The end of a gimbal's pitch motor lies open in a round well, and we need a cover that snaps on without screws and comes off for service. 150 a year.

Take the housing's outer face as datum, centred on the pitch axis. The well is 33.3 mm across and 8.5 mm deep. Four screw heads on its floor reach up to 7.1 mm below the face. A groove, 35.3 mm across, runs round the wall from 2.5 to 5.3 mm below the face. The face is flat out to 36 mm across, then rounds off to the housing's 42 mm width.

At the rear, at 90°, a motor lead crosses the wall in a slot 5 mm wide that begins 3 mm below the face. Nothing may press on it. The cover may stand up to 30 mm proud; beyond that it comes too near the ground when the gimbal rolls.

A cover that snaps must have springy fingers, and their length decides whether they survive. Fingers that grew only from the spigot would be about 5 mm long. I let them run up inside the cover instead and join its shell about halfway up. That gives about 16 mm of free length. Bending 0.7 mm to enter the well then strains them by 1.5 × 1.6 × 0.7 / 16² = 0.7%, which nylon takes many times.

This needs height, so the cover is half an ellipse, 26 mm high and 42 mm across, with a 1.6 mm wall. Fingers inside a closed dome cannot be moulded simply, so it is sintered in PA12.

The three fingers stand at 30°, 150° and 270°, away from the lead. Their barbs catch under the groove's upper edge, with slopes on both sides so that a firm pull frees them. Between them a ring centres the cover. It reaches 2.8 mm down and stays above the lead. The fingers end 4.8 mm down, clear of the screw heads.

A plain round ring would let the cover turn. Snapped on 60° out of place, or turned that far later, it would put a finger 4.8 mm down into the lead's slot, which begins at 3 mm, and press on the lead. So the ring has a rib at 90°, 2 mm wide, 2 mm deep and standing out 1 mm. It ends 1 mm above the slot. I ask the housing's designer for a notch to take it in the well's edge, 2.4 mm wide, 1.2 mm into the wall and open down to the groove. The cover then goes on one way only. Without the notch it doesn't close at all, because the rib lands on the face.

CAD program (CadQuery, mm):

```python
"""Motor dome."""

import cadquery as cq

INSERT_PLAY = 0.15  # on each side of a sintered spigot
WALL = 1.6  # of the sintered covers
YOKE_R = 21
PITCH_DOME_H = 26
DOME_SPIGOT_D = 33
DOME_FINGERS, FINGER_ARC, FINGER_T, FINGER_BARB, FINGER_HOOK = (30, 150, 270), 22, 1.6, 0.7, 2.5  # the dome snaps into a groove FINGER_HOOK under the face
RIB_W, RIB_OUT, RIB_DEEP = 2, 1, 2  # fits a notch in the well's edge, so that no finger can turn onto the motor's lead

outer, spigot = YOKE_R, DOME_SPIGOT_D / 2
barb, back, hook = spigot + INSERT_PLAY + FINGER_BARB, spigot - FINGER_T, -FINGER_HOOK
window = [(back - 1, -3), (barb + 0.3, -3), (barb + 0.3, 1.5), (back - 1, 1.5)]
finger = [(back, hook - 2.3), (spigot - 0.3, hook - 2.3), (barb, hook - 0.9), (barb, hook - 0.5), (spigot, hook + 0.05), (spigot, 14), (back, 16.5)]
ring = [(spigot - 1.3, -2.8), (spigot - 0.4, -2.8), (spigot, -2.4), (spigot, 0), (outer - 1, 0), (outer - 1, 1.4), (spigot - 1.3, 1.4)]


def sector(profile, turn, bearing):
    return (
        cq.Workplane("XZ")
        .polyline(profile)
        .close()
        .revolve(turn, (0, 0, 0), (0, 1, 0))
        .rotate((0, 0, 0), (0, 0, 1), bearing - turn / 2)
    )


section = (
    cq.Sketch()
    .ellipse(outer, PITCH_DOME_H)
    .ellipse(outer - WALL, PITCH_DOME_H - WALL, mode="s")
    .push([((outer + 1) / 2, (PITCH_DOME_H + 1) / 2)])
    .rect(outer + 1, PITCH_DOME_H + 1, mode="i")
    .reset()
    .polygon(ring + ring[:1])
    .clean()
)
dome = cq.Workplane("XZ").placeSketch(section).revolve(360, (0, 0, 0), (0, 1, 0))
for bearing in DOME_FINGERS:
    dome = dome.cut(sector(window, FINGER_ARC + 7, bearing)).union(sector(finger, FINGER_ARC, bearing))

# the rib at 90°, rooted 1 mm deep in the ring and the rim
rib = (
    cq.Workplane("XY")
    .box(RIB_W, RIB_OUT + 1, RIB_DEEP + 1, centered=(True, False, False))
    .translate((0, spigot - 1, -RIB_DEEP))
)
dome = dome.union(rib)

result = dome
```
